Fifty a year of these hold a 600 mm antenna upright on a robot's deck, outdoors, and let it be drawn out with its plug still on. The antenna is 20 mm across; below its end hangs a plug whose nut, 19 mm across, reaches from 5 to 17 mm down, followed by a 14 mm body to 21 and a cable tail to 30. From the antenna's axis, the deck has M3 threads at (±19, ±14) and a 20 mm hole for the lead; a smaller antenna's 16 mm foot stands 39 mm away between centres, and cables brushing past push the tip sideways with 10 N.

A glued or threaded tube wouldn't release the antenna, so I clamp it. The neck has a 20.3 mm bore and a 2 mm slit, and four M4 screws through ears on both sides draw it shut. The screws bite in M4 inserts, 6 mm long, set into the 5 mm holes in the ears' rear halves. The neck holds the antenna's lowest 66 mm. Slackened, the bore also passes the 19 mm nut.

Inside, the plug's nut stands on a ledge at 39 mm, which sets the height; the plug's body and tail hang through a 15 mm hole.

With the tip 656 mm above the deck, 10 N makes 6.6 N m. A 60 mm foot spreads this, and in a diagonal push the most loaded M3 screw sees about 75 N. The foot is a hollow 2.5 mm shell, with four columns that guide screws and driver down to 5 mm of plastic under each head. A notch at the front drains it.

Hollow foot, ledge and deep screw wells suit sintered PA12.

The model, in CadQuery:

```python
"""Antenna socket. Foot, cone and a slit neck, which four screws through its ears draw shut on the antenna. Slackened, the antenna draws out with its plug."""

import cadquery as cq

SIDES = (1, -1)
CLEAR = {3: 3.4, 4: 4.5}
MAST_D = 20
SOCKET_D, SOCKET_FOOT, SOCKET_CONE, SOCKET_H, SOCKET_NECK = 60, 54, 68, 123, 32
MAST_Z, SOCKET_FLOOR, SOCKET_BOSS, MAST_PLAY = 56, 5, 10, 0.3
N_NUT = (-17, -5)
N_BODY_D = 14
SOCKET_SCREWS = [(i * 19, j * 14) for i in SIDES for j in SIDES]
EAR_HALF, EAR_TOP, EAR_T, CLAMP_GAP = 27, 113, 7, 2
CLAMP_SCREWS = [(s * 21, z) for z in (103, 77) for s in SIDES]
CLAMP_COUNTERBORE = 3


def spin(*points):
    """Revolves a half section of (radius, z) points about z."""
    return cq.Workplane("XZ").polyline(points).close().revolve(360, (0, 0, 0), (0, 1, 0))


def rod(d, z0, z1, at):
    """Upright cylinders from z0 to z1 at each (x, y)."""
    return cq.Workplane("XY").workplane(offset=z0).pushPoints(at).circle(d / 2).extrude(z1 - z0)


def bore(y, d, depth):
    """Clamp screw holes that start at y and run depth along +y."""
    return cq.Workplane("XZ", origin=(0, y, 0)).pushPoints(CLAMP_SCREWS).circle(d / 2).extrude(-depth)


neck, inside = SOCKET_NECK / 2, SOCKET_D / 2 - 2.5
socket = spin(
    (0, 0), (SOCKET_D / 2, 0), (SOCKET_D / 2, SOCKET_FOOT), (neck, SOCKET_CONE), (neck, SOCKET_H), (0, SOCKET_H)
).edges(">Z").fillet(4.5)

ears = (
    cq.Workplane("XY", origin=(0, 0, 30))
    .box(2 * EAR_HALF, 2 * EAR_T, EAR_TOP - 30, centered=(True, True, False))
    .edges("|Y")
    .fillet(4)
)
socket = socket.union(ears)

seat, mouth, ledge, body = (MAST_D + MAST_PLAY) / 2, SOCKET_H - 1, MAST_Z + N_NUT[0], N_BODY_D / 2 + 0.5
cavity = spin(
    (0, 0), (inside, 0), (inside, SOCKET_FOOT - 1), (seat + 2.5, SOCKET_FOOT - 1), (seat + 2.5, ledge - 3), (body, ledge - 3), (body, ledge), (seat, ledge),
    (seat, mouth), (seat + 0.8, SOCKET_H), (0, SOCKET_H)
)  # the plug's nut stands on the ledge
slit = (
    cq.Workplane("XY", origin=(0, 0, SOCKET_CONE - 7))
    .rect(SOCKET_D, CLAMP_GAP)
    .extrude(SOCKET_H - SOCKET_CONE + 7)
)
socket = socket.cut(cavity).cut(slit)

socket = (
    socket.union(rod(SOCKET_BOSS, 0, SOCKET_FOOT - 1, SOCKET_SCREWS))
    .cut(rod(6.4, SOCKET_FLOOR, SOCKET_CONE, SOCKET_SCREWS))
    .cut(rod(CLEAR[3], 0, SOCKET_FLOOR, SOCKET_SCREWS))
)

# drain notch
notch = cq.Workplane("XZ", origin=(0, -SOCKET_D / 2, 0)).rect(6.5, 18).extrude(-6).edges("|Y").fillet(2)
socket = socket.cut(notch)

socket = (
    socket.cut(bore(-EAR_T, 7.8, CLAMP_COUNTERBORE))
    .cut(bore(-EAR_T, CLEAR[4], EAR_T))
    .cut(bore(0, 5, EAR_T))
)

result = socket
```
